In a lift mast, two leaf chains raise the inner stage. The fixed end of each is a threaded M16 rod, held by nuts above and below this part.

Requirements:
- The part stands on the rear face of a steel cross-tie 150 mm high and 12 mm thick, which is the datum.
- The rod's axis is upright, 38 mm behind that face.
- The chain pulls straight up with 11.4 kN at every lift of the rated load, and with 14 kN if the relief valve opens.
- Beside the rod's axis, the tie bends forward from 91 mm on one side, and a hose clamp begins at 72 mm on the other.
- A spanner must reach the nuts, since chain length is set there.
- 80 a year.

The pull acts 38 mm off the tie, so the lug is a short cantilever and its root matters most. 14 kN x 38 mm is 532 N m.

I cut it from 20 mm S355 by laser and widen the root to 130 mm, which leaves 7 mm to the hose clamp. At the weld that makes 532,000 / (130 x 20² / 6) = 61 MPa, low against the steel's yield; the weld's life over many lifts is to be tested. From there it tapers to 60 mm, with a 10 mm radius in the corner. At that neck the lever is only 16 mm and the stress about 56 MPa, so the two sections are evenly used.

The 60 mm width leaves the nuts open to a spanner from both sides. The hole is 17.5 mm, which lets the rod settle in line with its chain, and 30 mm of plate lie behind its centre. The lug is symmetrical, so the same piece serves both chains.

CAD program (FreeCAD, mm):

```python
"""Anchor lug."""

import FreeCAD as App
import Part
from FreeCAD import Vector

OUTER_TIE_Y = 1475
SHEAVE_Y = 1505
SHEAVE_R = 68
CLEAR = {3: 3.4, 4: 4.5, 5: 5.5, 6: 6.6, 8: 9, 10: 11, 12: 13.5, 16: 17.5, 20: 22}  # ISO 273, medium


def both(half):
    """An outline that is symmetric about u = 0, from its right half."""
    return list(half) + [(-c[0], *c[1:]) for c in reversed(half) if c[0]]


def pad(corners, height):
    """A plate through the corners (u, v) or (u, v, radius)."""
    points = [Vector(c[0], c[1], 0) for c in corners]
    plate = Part.Face(Part.makePolygon(points + points[:1])).extrude(Vector(0, 0, height))
    for u, v, r in (c for c in corners if len(c) > 2):
        middle = Vector(u, v, height / 2)
        plate = plate.makeFillet(r, [e for e in plate.Edges if e.CenterOfMass.distanceToPoint(middle) < 0.001])
    return plate


def chain_lug(reach, outline):
    lug = pad(both(outline), 20)
    hole = Part.makeCylinder(CLEAR[16] / 2, 22, Vector(0, -reach, -1))
    return lug.cut(hole)


reach = OUTER_TIE_Y - SHEAVE_Y + SHEAVE_R

result = chain_lug(reach, [(65, 0), (65, -6), (30, -22, 10), (30, -reach - 30, 14)])
Part.show(result)
```
